In a servo's gear train a wheel takes torque from a 12-tooth pinion of module 0.6, 25° pressure angle and +0.5 shift, 21.3 mm away, and passes 14 N·m at peak to a shaft on its own axis. The wheel's underside is height 0. Another wheel turns 0.5 mm below it, and a fixed deck begins at 6.5 mm, with a 24 mm hole round the axis. In the deck a ball bearing, 15 mm bore and 7 wide, spans 12.6 to 19.6, with an inner ring 19.2 mm across. The wheel has to hang from that bearing. The driven shaft's teeth start above 22 mm, and their root is 9.36 mm. Make 400 a year.

Wheel and hub are one turned piece of 16MnCr5, so teeth, journal and bore are concentric. It is hobbed, case-hardened and ground on the fits.

The wheel has 59 teeth with −0.5 shift, 36 mm over the tips and 6 mm wide, which leaves 0.5 mm to the deck. A 17.5 mm shoulder passes the deck's hole and bears on the inner ring only. The 14.98 mm hub slides through the bearing, and a circlip in a groove above it hangs the gear there with 0.15 mm of play.

The shaft is pressed into a ground 9 mm bore. That is small enough to lie under the shaft's tooth root and leaves the hub 3 mm of wall, or 2.65 under the circlip. The lowest 4 mm of the bore is broached to a hexagon, 7.5 mm across flats, as a key in case the press should slip.

The part in CadQuery (millimetres):

```python
"""Second gear. The second wheel; its hub is clipped into the lower bearing."""

import math
import cadquery as cq

PRESSURE_ANGLE = 25  # of all teeth


class Gear:
    def __init__(self, module, teeth, shift, tip_d, backlash=0.03):
        self.module = module
        self.teeth = teeth
        self.shift = shift
        self.tip_d = tip_d  # leaves a land of 0.35 module or more
        self.backlash = backlash  # this gear's half of its mesh's; the teeth stay as hardened, and run free in a cold case

    @property
    def pitch_d(self):
        return self.module * self.teeth

    @property
    def base_d(self):
        return self.pitch_d * math.cos(math.radians(PRESSURE_ANGLE))

    @property
    def root_d(self):
        return self.module * (self.teeth - 2.5 + 2 * self.shift)

    def half_tooth(self, r):
        """Half the angle that a tooth spans at radius r, in degrees."""
        a = math.radians(PRESSURE_ANGLE)
        b = math.acos(min(1, self.base_d / 2 / r))
        thick = self.module * (math.pi / 2 + 2 * self.shift * math.tan(a)) - self.backlash
        return math.degrees(thick / self.pitch_d + math.tan(a) - a - math.tan(b) + b)


SECOND_WHEEL = Gear(0.6, 59, -0.5, 36)
# A wheel on its pinion: pressed on a plain ground seat up to the teeth, and keyed by a hexagon beyond the seat.
JOINT_D, JOINT_FLATS, JOINT_HEX_LONG = 9, 7.5, 4
SECOND_BEARING_Z = 79.7
SECOND_WHEEL_Z, SECOND_WHEEL_W = 67.1, 6
BEARING_BORE, BEARING_WIDE = 15, 7  # 6902
HUB_SLIDE = 0.02
SECOND_SHOULDER_D = 17.5
CLIP_GROOVE_D = 14.3
CLIP_GROOVE_W = 1.1
CLIP_LAND = 1.4
EDGE, ROOT_R, RELIEF_WS, RELIEF_DEEP = 0.3, 0.6, (0.6, 1), 0.2  # chamfers, shoulder radii and grinding reliefs of the shafts
TIP_EDGE, BROACH_EDGE = 0.2, 0.4


def polar(r, degrees):
    return r * math.cos(math.radians(degrees)), r * math.sin(math.radians(degrees))


def tooth_gaps(gear, z0, z1):
    """What the hob takes away between two heights, and of the fillets beside them."""
    root, base, tip, step = gear.root_d / 2, gear.base_d / 2, gear.tip_d / 2, 360 / gear.teeth
    first, last = (math.sqrt(r ** 2 - base ** 2) for r in (root, tip))
    middle = math.hypot(base, first + (last - first) * 0.5 ** 0.8)
    at_root, at_middle, at_tip = (gear.half_tooth(r) for r in (root, middle, tip))

    # an involute gear's outline, with a tooth on +x, inside a larger circle
    outline = (
        cq.Workplane("XY", origin=(0, 0, z0 - ROOT_R))
        .circle(tip + 1)
        .moveTo(*polar(root, -at_root))
    )
    for k in range(gear.teeth):
        a = k * step
        outline = (
            outline
            .threePointArc(polar(middle, a - at_middle), polar(tip, a - at_tip))
            .threePointArc(polar(tip, a), polar(tip, a + at_tip))
            .threePointArc(polar(middle, a + at_middle), polar(root, a + at_root))
            .threePointArc(polar(root, a + step / 2), polar(root, a + step - at_root))
        )
    return outline.close().extrude(z1 - z0 + 2 * ROOT_R)


gear = SECOND_WHEEL

# heights above the wheel's lower face
bearing_z = SECOND_BEARING_Z - SECOND_WHEEL_Z
clip_z = bearing_z + BEARING_WIDE + 0.05
hub_z = clip_z + CLIP_GROOVE_W + CLIP_LAND

tip_r = gear.tip_d / 2
shoulder_r = SECOND_SHOULDER_D / 2
hub_r = (BEARING_BORE - HUB_SLIDE) / 2
groove_r = CLIP_GROOVE_D / 2

# the wheel and its hub
body = (
    cq.Workplane("XZ")
    .moveTo(0, 0)
    .lineTo(tip_r - TIP_EDGE, 0)
    .lineTo(tip_r, TIP_EDGE)
    .lineTo(tip_r, SECOND_WHEEL_W - TIP_EDGE)
    .lineTo(tip_r - TIP_EDGE, SECOND_WHEEL_W)
    .lineTo(shoulder_r + ROOT_R, SECOND_WHEEL_W)
    .tangentArcPoint((shoulder_r, SECOND_WHEEL_W + ROOT_R), relative=False)
    .lineTo(shoulder_r, bearing_z)
    .lineTo(hub_r - RELIEF_DEEP, bearing_z)
    .lineTo(hub_r - RELIEF_DEEP, bearing_z + RELIEF_WS[1])
    .lineTo(hub_r, bearing_z + RELIEF_WS[1])
    .lineTo(hub_r, clip_z)
    .lineTo(groove_r, clip_z)
    .lineTo(groove_r, clip_z + CLIP_GROOVE_W)
    .lineTo(hub_r, clip_z + CLIP_GROOVE_W)
    .lineTo(hub_r, hub_z - EDGE)
    .lineTo(hub_r - EDGE, hub_z)
    .lineTo(0, hub_z)
    .close()
    .revolve(360, (0, 0, 0), (0, 1, 0))
)

# the hole that is broached, and the seat; a ground seat has a relief at its floor
broach_r = (JOINT_FLATS - 0.2) / 2
seat_r = JOINT_D / 2
bore = (
    cq.Workplane("XZ")
    .polyline([
        (0, 0),
        (broach_r + BROACH_EDGE, 0),
        (broach_r, BROACH_EDGE),
        (broach_r, JOINT_HEX_LONG),
        (seat_r + RELIEF_DEEP, JOINT_HEX_LONG),
        (seat_r + RELIEF_DEEP, JOINT_HEX_LONG + RELIEF_WS[0]),
        (seat_r, JOINT_HEX_LONG + RELIEF_WS[0]),
        (seat_r, hub_z - EDGE),
        (seat_r + EDGE, hub_z),
        (0, hub_z),
    ])
    .close()
    .revolve(360, (0, 0, 0), (0, 1, 0))
)

hexagon = (
    cq.Workplane("XY")
    .polygon(6, JOINT_FLATS / math.cos(math.radians(30)))
    .extrude(JOINT_HEX_LONG)
    .edges("|Z")
    .fillet(ROOT_R)
)

result = body.cut(bore).cut(tooth_gaps(gear, 0, SECOND_WHEEL_W)).cut(hexagon)
```
